Behind the core of a three-phase joint motor, the starts of the three windings must be joined into one neutral point, 1,500 times a year. The starts are 1 mm copper wires that run along a circle of radius 29 mm round the axis, each for 8° up to the corner where it turns inward by 99° on a bend of 1.5 mm radius, with 120° from the first to the last; the fixed floor behind them is 0.8 mm from the centre line of the wires. Up to 29 A flows through the joint for short times and 11.5 A for long ones, and the whole is varnished and baked afterwards.

The link has to carry the same current as the windings in a space hardly deeper than their wire. A piece of the same 1 mm copper wire does both, and needs no tool beyond a bend.

It is a plain arc at radius 30 mm. That puts it against the outside of the three starts, since the centre lines are one wire diameter apart, and it stays at their depth, so it takes no more room toward the floor.

The arc covers 136°: the 128° that the three starts span and 4° more at each end. The 8° lap is 29.5 × 0.14 = 4.1 mm up to the corner of the start, and the bend there takes 1.5 × tan 49.5° = 1.8 mm of it. That leaves 2.3 mm of wire side by side, over twice its diameter, which gives solder a seam instead of a butt joint.

The model, in FreeCAD:

```python
"""Star link."""

import FreeCAD as App
import Part
from FreeCAD import Vector

SOCKET_ANGLE = 72  # from the leads to the signal socket
TEETH = 24
TOOTH_ANGLE = 360 / TEETH
WIRE_D = 1
PHASE_ANGLES = [SOCKET_ANGLE - TOOTH_ANGLE * teeth for teeth in (3, 7, 11)]
STAR_R, STAR_LAP = 30, 8  # the lap is in degrees
STAR_ARC = PHASE_ANGLES[0] - PHASE_ANGLES[-1] + 2 * STAR_LAP

circle = Part.makeCircle(WIRE_D / 2, Vector(STAR_R, 0, 0), Vector(0, 1, 0))
section = Part.Face(Part.Wire([circle]))
link = section.revolve(Vector(0, 0, 0), Vector(0, 0, 1), STAR_ARC)

result = link
Part.show(result)
```
